- Closes the underside of a small servo and lets a blue LED shine out as an even glow.
- Datum: centre of the seam with the shell above; depths are measured down from it.
- Shell above: outline 41 x 21 mm, corner radius 1 mm. Its lip, 38.8 x 18.8 mm, comes down 1.4 mm inside the cover; at the corners it is cut away round each screw, to a radius of 2.65 mm.
- Circuit board, 36 x 17 mm with cut corners: underside at 3.4 mm, LED and other parts beneath it, soldered pins down to 4.1 mm. It must not drop or rattle far.
- Four screws, 2 x 18 mm with 3 mm heads, at (±17.8, ±7.8). Their thread starts 9.3 mm above the seam and needs 6 mm of grip. No head may stick out.
- Rubber lead seal at the −x end, 6 mm wide and 3.4 mm high, centred on the seam, to be squeezed to 3 mm.
- The car's chassis plate lies at 8.4 mm.
- 10,000 a year; dust and grit.

The cover itself can be the lamp's diffuser. It is moulded in clear polycarbonate, which takes knocks, and a textured cavity frosts the outside, so no separate lens or paint is needed. Texture needs more draft than a polished wall, hence the 4° slope. The inside follows it to keep the walls even at about 1 mm.

The tray is 4.9 mm deep, which leaves 0.8 mm under the soldered pins. Four posts end 0.15 mm below the board: they limit its drop without pressing on it.

Corner bosses take the screws. The heads seat 1.9 mm below the seam, in 3.3 mm counterbores, so an 18 mm screw gets 18 − 1.9 − 9.3 = 6.8 mm of thread and stays well inside the base. The notch for the seal is 1.5 mm deep, half of the 3 mm to which it is squeezed.

The model, in build123d:

```python
"""Bottom cover. Its underside is z = 0 and z points up; the seam, the brief's datum, is at z = 5.9."""

import math
from build123d import *

CASE_L = 41
CASE_W = 21
CASE_R = 1
DRAFT = 0.5
LOWER_SEAM = 5.9
EDGE_R = 0.3
COVER_SLOPE = 4
WALL = 1.2
MIDDLE_WALL = 2.05
COVER_WALL = 1.05
COVER_FLOOR = 1
COVER_BOSS_R = 2.6
FIT = 0.05  # a side, between the shells
SCREW_PITCH_X, SCREW_PITCH_Y = 35.6, 15.6
SCREW_D = 2
SCREW_SEAT, COUNTERBORE = 4, 3.3
FLOAT = 0.15  # end play of what lies between two shells
BOARD_W = 17
BOARD_Z = 2.5
BOARD_POSTS = (-7.5, 12)
BOARD_LAP = 1
GROMMET_W = 6
GROMMET_H = 3.4
GROMMET_SQUEEZE = 0.4  # the shells press it onto the wires, by a fifth of its rubber
SCREWS = [(i * SCREW_PITCH_X / 2, j * SCREW_PITCH_Y / 2) for i in (-1, 1) for j in (-1, 1)]
UP = (Align.CENTER, Align.CENTER, Align.MIN)


def level(z):
    return Plane.XY.offset(z)


def room_outline(wall, boss_r, z):
    """The inside of a shell: its outline less the wall, with a boss round each corner screw."""
    with BuildSketch(level(z)) as room:
        Rectangle(CASE_L - 2 * wall, CASE_W - 2 * wall)
        with GridLocations(SCREW_PITCH_X + 2 * boss_r, SCREW_PITCH_Y + 2 * boss_r, 2, 2):
            RectangleRounded(4 * boss_r, 4 * boss_r, boss_r, mode=Mode.SUBTRACT)
    return room.sketch


def drafted_room(wall, boss_r, z0, z1, slope=DRAFT):
    """That outline from z0, narrowing toward z1."""
    lean = abs(z1 - z0) * math.tan(math.radians(slope))
    with BuildPart() as room:
        loft([room_outline(wall, boss_r, z0), room_outline(wall + lean, boss_r + lean, z1)], ruled=True)
    return room.part


def cored_hole(x, y, z0, z1, d):
    """A moulded hole, d across at its mouth z0, with draft up to z1."""
    return Solid.make_cone(d / 2, d / 2 - (z1 - z0) * math.tan(math.radians(DRAFT)), z1 - z0, Plane((x, y, z0)))


def grommet_notch(start, way):
    """Half of the window for the grommet, from a shell's rim upward (1) or downward (-1)."""
    with BuildPart() as notch:
        with BuildSketch(Plane((0, 0, start), x_dir=(1, 0, 0), z_dir=(0, 0, way))):
            with Locations(((MIDDLE_WALL - CASE_L) / 2, 0)):
                Rectangle(2 * MIDDLE_WALL, GROMMET_W + 2 * FIT)
        extrude(amount=abs(LOWER_SEAM - start) + (GROMMET_H - GROMMET_SQUEEZE) / 2, taper=DRAFT)
    return notch.part


with BuildPart() as cover:
    with BuildSketch(-level(LOWER_SEAM)):
        RectangleRounded(CASE_L, CASE_W, CASE_R)
    extrude(amount=LOWER_SEAM, taper=COVER_SLOPE)
    fillet(cover.edges().group_by(Axis.Z)[0], EDGE_R)
    # The tray between the corner bosses
    add(drafted_room(COVER_WALL, COVER_BOSS_R, LOWER_SEAM, COVER_FLOOR, COVER_SLOPE), mode=Mode.SUBTRACT)
    # Posts that back the board up
    with BuildSketch(level(COVER_FLOOR)):
        with Locations([(x, j * BOARD_W / 2) for x in BOARD_POSTS for j in (-1, 1)]):
            Rectangle(WALL, 2 * BOARD_LAP)
    extrude(amount=BOARD_Z - FLOAT - COVER_FLOOR, taper=DRAFT)
    # Counterbored screw holes
    add([cored_hole(x, y, 0, SCREW_SEAT, COUNTERBORE) for x, y in SCREWS], mode=Mode.SUBTRACT)
    with Locations(SCREWS):
        Cylinder(SCREW_D / 2 + 2 * FIT, LOWER_SEAM, align=UP, mode=Mode.SUBTRACT)
    add(grommet_notch(LOWER_SEAM, -1), mode=Mode.SUBTRACT)

result = cover.part
```
